Each end of a caster's hub needs a part that closes it against dust, keeps the grease in and takes the wheel's side thrust against the fork's leg. Distances run outward from the wheel's middle plane.

A fixed steel sleeve, 15 mm across, passes through. The hub tube, with a 21.4 mm bore, ends at 18 mm. Outside it, the rim's boss has a 23.9 mm bore and turns in, with an inside corner radius of 1.5 mm. The turned-in end fills 20.2 to 21.7 mm and has a 19 mm opening. The fork's leg stands at 23 mm, and the wheel has to stay free when the leg is clamped on the sleeve.

The part goes in before the rim is closed and gets no fastening of its own. Side thrust is up to 150 N, at walking pace. Count on 400,000 a year, two for each caster.

It rubs on steel at low speed, so I mould it in nylon (PA6), which needs no separate thrust washer.

A flange, 23.4 mm across and 2 mm thick, sits in the 2.2 mm space between tube end and boss, which keeps the part in without fastening. Its outer corner is rounded by 1.5 mm to match the boss. Grease in the narrow gaps round the flange makes a labyrinth.

An 18.5 mm nose passes through the 19 mm opening and stands 1 mm out of the boss, so nylon meets the leg before steel does. It ends 0.3 mm short of the leg, which leaves the wheel free. Its end face of 87 mm² takes the 150 N at 1.7 MPa.

The bore is 15.2 mm. That leaves a slit of 0.1 mm round the sleeve, while the flange and nose have 0.25 mm in the boss. The collar therefore centres on the sleeve and not on the rim.

CAD program (OpenSCAD, mm):

```openscad
// Hub collar. Thrust face and labyrinth seal: its flange is shut in between tube and boss, and its nose runs on the leg.
//
// z = 0 is the flange's inner face, 18.2 mm out from the wheel's middle plane; z points outward, to the leg.

$fn = 96;

DISC_T = 1.5;
TUBE_D = 24;
TUBE_GRIP = 0.1;  // the hub tube, and its press fit in the bosses
BOSS_R = (TUBE_D - TUBE_GRIP) / 2 + DISC_T;
BOSS_BEND = 3;
BOSS_HOLE = 19;  // its turned-in end holds a hub collar
COLLAR_PROUD = 1;
SLEEVE_D = 15;
COLLAR_T = 2;
COLLAR_SLIT = 0.1;
COLLAR_FLOAT = 0.25;  // a side: it rides on the sleeve and floats in the boss

bore_r = SLEEVE_D / 2 + COLLAR_SLIT;
nose_r = BOSS_HOLE / 2 - COLLAR_FLOAT;
flange_r = BOSS_R - DISC_T - COLLAR_FLOAT;
fillet_r = BOSS_BEND - DISC_T;
height = COLLAR_T + DISC_T + COLLAR_PROUD;

module collar() {
    steps = $fn / 4;
    rotate_extrude()
        polygon([
            [bore_r, 0],
            [flange_r, 0],
            for (i = [0 : steps])
                let (a = 90 * i / steps)
                [flange_r - fillet_r + fillet_r * cos(a), COLLAR_T - fillet_r + fillet_r * sin(a)],
            [nose_r, COLLAR_T],
            [nose_r, height],
            [bore_r, height]
        ]);
}

collar();
```
